Seven joints of a prosthetic hand need a part that serves as pivot and return spring at once. A tongue on one finger bone sits in a fork on the other, and this part lies across both, along the joint's axis.

From the middle of the joint, along the axis:

- The tongue grips from −1 to +1 mm.
- The fork's cheeks grip from 6.6 mm outward on both sides. At three of the knuckles their slots end at 9.15 mm.
- The slots are 6.2 × 1.9 mm. At the knuckles those in the cheeks are open at their outer edge, under the hand cover; only the little finger's outer cheek has a closed one. Between the grips there is free room.
- The tongue is round about the axis and has 0.3 mm of room in the fork, where it comes to rest under load.

The open joint is already twisted by up to 30°, and closing adds up to 82°. In the open hand, palm down, a finger weighs on its knuckle with 6 N mm, and the part must still lift it after years of use. The cord loads the joint with up to 38 N. Sweat and rinsing. Sixty arms are built a year, with seven of the part in each. That makes 420 a year.

Twisting by 112° and springing back calls for rubber. I take polyurethane of 95 Shore A in 2 mm sheet and cut it flat by laser, which needs no tool. It must be the polyether kind, as sweat and water break down the polyester kind over the years.

The bar is 18 mm long and 6.5 mm wide, so the slots squeeze it by 0.1 mm in thickness, and the closed ones also by 0.3 mm across. Between the grips it narrows to two waists, 4 mm wide and 5.6 mm long, and all the twist happens there. Their corners have 1 mm radii against tearing.

With a shear modulus of about 15 MPa, each waist gives 15 × 7.3 / 5.6 = 20 N mm a radian, so the pair gives 40. Wound up by 30° that is 21 N mm, over three times the finger's weight. At a knuckle, which twists by 105° in all, the rubber can take a set of a fifth of that and the finger still opens. The full twist shears the surface by about 65%.

The waists are too soft to carry the cord's 38 N: alone they would give by over 1.5 mm. The fork takes that load, as the tongue comes to rest in it after 0.3 mm.

The ends have 1 mm chamfers, so they find their slots when pushed in.

The part in CadQuery (millimetres):

```python
"""Finger hinge."""

import cadquery as cq

HINGE_W, HINGE_T = 6.5, 2
# length, grip, free, waist, corner
HINGES = {"Finger hinge": (18, 2, 5.6, 4, 1), "Short hinge": (16.6, 2, 5.2, 3.8, 1), "Thumb hinge": (20, 4, 5.4, 5, 0.75)}
HINGE_NOSE = 1
length, grip, free, waist, corner = HINGES["Finger hinge"]

notches = (
    cq.Workplane("XY", origin=(0, 0, -HINGE_T / 2))
    .rarray(waist + HINGE_W, grip + free, 2, 2)
    .rect(HINGE_W, free)
    .extrude(HINGE_T)
    .edges("|Z")
    .fillet(corner)
)

result = (
    cq.Workplane("XY")
    .box(HINGE_W, length, HINGE_T)
    .edges("|Z")
    .chamfer(HINGE_NOSE)
    .cut(notches)
)
```
